- Pins the eye of an electric cylinder to the side of a steel lever or lug. The joint swings up to 10° each way, all day, under reversing load.
- Datum z = 0 is the eye's outer face. The eye's inner ring has a 25 mm bore and runs from z = 0 to -34. The lever lies against it from z = -34 to -64, with a reamed 25 mm hole.
- An M8 set screw enters the lever at z = -49, square to the pin.
- Peak force at the eye: 7,350 N either way.
- Only 11 mm is free beyond the eye in service, and service staff reach the joint from that side alone. With the cover there taken off, the pin goes in and out freely; at the lever it passes through a window 160 mm wide and 52 mm high in the plate beyond the eye.
- 100 a year.

The pin is a cantilever: the lever holds it and the eye loads it 17 mm out. That gives 7,350 x 17 / 1,534 = 81 MPa in a plain 25 mm shank. Strength is easy; wear under a reversing load is the harder part, so it is turned from heat-treated 42CrMo4 and ground 0.01 mm under size, to slide in without rattling.

A 32 mm head, 6 mm thick, stops it at the eye and stays inside the 11 mm. The set screw drops into a groove 10 mm wide and 22 mm across, so it marks the groove's floor and not the fitted surface, and the pin still draws out. The groove lies in the lever, but not clear of the bending. If the pin bears evenly on the 10 mm of hole at each side of the groove, the far side takes 7,350 x 22 / 20 = 8,085 N, and the groove's near edge sees 8,085 x 15 / 1,045 = 116 MPa, more than the plain shank. Heat-treated 42CrMo4 carries that, but in a sharp corner a reversing load can start a crack, so the corners of the groove's floor have a 1 mm radius. The peak there is then at most about 2.6 x 116 = 302 MPa, under the 400 MPa or so that this steel stands for good, and 8 mm of flat floor is left for the set screw's point. An M8 thread in the head takes a puller from the outer side. The far end has a 1 mm lead-in.

CAD program (CadQuery, mm):

```python
"""Eye pin. A plain fitted shank through the cylinder's eye and a reamed hole; a set screw in its groove keeps it in."""

import cadquery as cq

LEVER_Y = (740, 770)
PIN_D = 25
PIN_GROOVE = (22, 10)
PIN_GROOVE_R = 1  # in the corners of its floor, against cracks
EYE_W = 34
LEVER_T = LEVER_Y[1] - LEVER_Y[0]
THREAD_PITCH = {8: 1.25}


def tapped(body, size, depth):
    """Blind threads that go in at the workplane, drilled three pitches deeper."""
    pitch = THREAD_PITCH[size]
    return body.cboreHole(round(size - pitch, 1), size, depth, depth + 3 * pitch)


def turned(profile):
    """Revolves (radius, z) points about Z."""
    return cq.Workplane("XZ").polyline(profile).close().revolve(360, (0, 0, 0), (0, 1, 0))


allowance = 0

r, end, root = PIN_D / 2 - 0.005 + allowance, -EYE_W - LEVER_T, PIN_GROOVE[0] / 2
low, high = (end + LEVER_T / 2 + i * PIN_GROOVE[1] / 2 for i in (-1, 1))
pin = turned([(0, end), (r - 1, end), (r, end + 1), (r, low), (root, low), (root, high), (r, high), (r, 0), (16, 0), (16, 5), (15, 6), (0, 6)])
pin = pin.edges("%CIRCLE").edges(cq.selectors.RadiusNthSelector(0)).fillet(PIN_GROOVE_R)  # the groove's floor has the smallest circles
pin = tapped(pin.faces(">Z").workplane(origin=(0, 0, 6)), 8, 14)  # for a puller

result = pin
```
